Gas leaves a turbomolecular pump through the side of its base and goes on through a bellows hose to the backing pump. This part connects the two. Lengths are measured from the flat face on the base.

- The face is a plain spot face 80 mm across, with a 35 mm port in its middle. Four M5 threads, 11 mm deep, lie on a 66 mm circle.
- The hose ends in a KF40 flange, held by a hinged clamp. This part's KF40 face must lie at 50.2 mm.
- Screws and clamp must both be reachable.
- Under vacuum the hose pulls along its axis with about 165 N.
- The passage must be no narrower than the port.
- Fore-vacuum inside, clean workshop air outside; the joint to the base is opened only for service.
- 30 a year.

What is needed is a short pipe with a bolted flange at one end and a KF40 flange at the other. I turn it in one piece from 304 bar, since a part without welds has none that can leak.

The bolted flange is 78 mm across, inside the 80 mm spot face, and 8 mm thick. An M5 x 16 screw then enters the base by 8 mm. The base's face is plain, so the O-ring groove is in the stub: 44 to 50.5 mm across and 1.9 mm deep, for a 2.5 mm cord.

The tube is 41 mm outside with a 37 mm bore, wider than the 35 mm port. Its 2 mm wall has ample strength: 165 N on π x 39 x 2 = 245 mm² is 0.7 MPa.

The length of 50.2 mm puts the KF face where the hose needs it. It also leaves about 30 mm between the screw heads and the clamp, enough to reach both.

CAD program (FreeCAD, mm):

```python
"""Outlet stub. KF40 outlet; z = 0 bears on the base."""

import math
import FreeCAD as App
import Part
from FreeCAD import Vector

UP = Vector(0, 0, 1)
KF40 = dict(outside=55, recess=41.2, tube=41, bore=37)
KF_RIM, KF_RECESS, KF_GAP, KF_SLOPE = 3, 2.5, 3.9, math.tan(math.radians(15))
SQUEEZED, GROOVE_W = 0.75, 1.3  # an O-ring groove's depth and width, in cords
PUMP_Y = 364
OUTLET_RING = (44, 2.5)
OUTLET_FACE = 123
OUTLET_FLANGE = 78
OUTLET_T = 8
OUTLET_PCD = 66
FORE_Y = 760
FLEX_L = 150
LARGE_REACH = 65
OUTLET_L = FORE_Y - LARGE_REACH - FLEX_L - 2 * KF_GAP - PUMP_Y - OUTLET_FACE
CLEAR = {3: 3.4, 4: 4.5, 5: 5.5, 6: 6.6, 8: 9, 10: 11, 12: 13.5}


def circle(d, count):
    """Points on a bolt circle, straddling the axes."""
    turns = [math.radians(180 / count + 360 * k / count) for k in range(count)]
    return [(d / 2 * math.cos(a), d / 2 * math.sin(a)) for a in turns]


def turn(points):
    """Revolves a profile of (radius, z) about z."""
    outline = Part.makePolygon([Vector(r, 0, z) for r, z in [*points, points[0]]])
    return Part.Face(outline).revolve(Vector(0, 0, 0), UP, 360)


def ring(outside, inside, z0, z1):
    return turn([(inside / 2, z0), (outside / 2, z0), (outside / 2, z1), (inside / 2, z1)])


def holes(d, points, z0, z1):
    """Holes along z."""
    return [Part.makeCylinder(d / 2, z1 - z0, Vector(x, y, z0), UP) for x, y in points]


def face_groove(o_ring, z, into):
    """The groove of an O-ring in the face at z; into is 1 if the metal lies above."""
    bore, cord = o_ring
    return ring(bore + 2 * GROOVE_W * cord, bore, z, z + into * SQUEEZED * cord)


def kf_lip(kf, face):
    """The profile of a KF flange at z = face that looks up: from its bore round to its tube."""
    back = KF_RIM + (kf["outside"] - kf["tube"]) / 2 * KF_SLOPE
    points = [(kf["bore"] / 2, KF_RECESS), (kf["recess"] / 2, KF_RECESS), (kf["recess"] / 2, 0),
              (kf["outside"] / 2, 0), (kf["outside"] / 2, KF_RIM), (kf["tube"] / 2, back)]
    return [(r, face - deep) for r, deep in points]


stub = turn([*kf_lip(KF40, OUTLET_L), (KF40["tube"] / 2, OUTLET_T), (OUTLET_FLANGE / 2, OUTLET_T),
             (OUTLET_FLANGE / 2, 0), (KF40["bore"] / 2, 0)])
stub = stub.cut(face_groove(OUTLET_RING, 0, 1))
stub = stub.cut(holes(CLEAR[5], circle(OUTLET_PCD, 4), 0, OUTLET_T))

result = stub
Part.show(result)
```
